A fan outside a sealed electronics housing is fed by a round cable that passes through the housing's aluminium heat sink. This part seals the cable there.

Datum: the sink's flat inner face, z = 0, outward positive.

- Cable: 2.8 mm diameter, silicone sheath.
- Hole: 5 mm diameter, through 11 mm of aluminium.
- Outside, the hole opens into a channel 5.4 mm wide between two fins; the lower fin ends at z = 32. The cable must not rub on the fins near the hole.
- It is fitted from inside by hand, without glue, and must not slip back.
- IP65, -10 °C outside, about 70 °C at the sink, constant vibration.
- 10,000 a year.

Cold, heat and a hand-pulled fit call for a soft rubber that stays elastic, so it is moulded in silicone.

The body is 5.5 across in a 5 hole, with a 2.8 bore for the cable. Its wall is 1.35 thick when free and has 1.1 of room, a squeeze of 19% along the whole 11 mm.

A 7.5 collar, 1.5 thick, stops it on the inner face. A 6 mm barb starts 0.5 beyond the channel's floor and tapers to 4.4, so that it can be drawn through and then catches. The fins press it in by 0.3 on each side, which soft rubber allows.

The outer end runs on as a sleeve to z = 55, about 4.5 across, which fits between the fins and keeps the cable off them. Inside that sleeve the bore widens slowly, to 3.2 at its end, so the cable is gripped only where it must seal.

The sleeve is so long because it is also the pulling tail. The barb is 5 across at z = 12.75, and when that point meets the hole, the end of a sleeve to z = 24 would stand 24 - 12.75 = 11.25 from the inner face: 0.25 out of the hole, deep between the fins, with nothing to grip. The tail's end stands 55 - 12.75 = 42.25 from that face, 10 above the lower fin, where slim pliers can take it. Once the barb has caught, the tail is cut off level with that fin, at z = 32; the cable is threaded only then, so that the blade can't nick it.

CAD program (build123d, mm):

```python
"""Lead grommet."""

from build123d import *

PLAY = 0.2
CHANNEL_FLOORS = [7, 11, 11, 13, 13, 7, 7, 13, 7, 7, 7, 13, 13, 11, 11, 7]  # thick where screws enter
LEAD_HOLE = 5
LEAD_FLOOR = CHANNEL_FLOORS[-2]
LEAD_SLEEVE = 55  # with its pulling tail, which is cut off at 32 once the barb has caught
LEAD = 2.8
GROMMET, GROMMET_BARB = 5.5, 6  # its wall is squeezed by a fifth between the hole and the lead
UP = (Align.CENTER, Align.CENTER, Align.MIN)
DOWN = (Align.CENTER, Align.CENTER, Align.MAX)

with BuildPart() as grommet:
    Cylinder(GROMMET / 2, LEAD_FLOOR + 0.5, align=UP)
    with Locations((0, 0, LEAD_FLOOR + 0.5)):
        Cone(GROMMET_BARB / 2, LEAD_HOLE / 2 - 0.3, 2, align=UP)
    Cone(LEAD_HOLE / 2 - 0.2, LEAD / 2 + 0.8, LEAD_SLEEVE, align=UP)
    Cylinder(GROMMET / 2 + 1, 1.5, align=DOWN)
    Hole(LEAD / 2)
    with Locations((0, 0, LEAD_FLOOR)):
        Cone(LEAD / 2, LEAD / 2 + PLAY, LEAD_SLEEVE - LEAD_FLOOR, align=UP, mode=Mode.SUBTRACT)

result = grommet.part
```
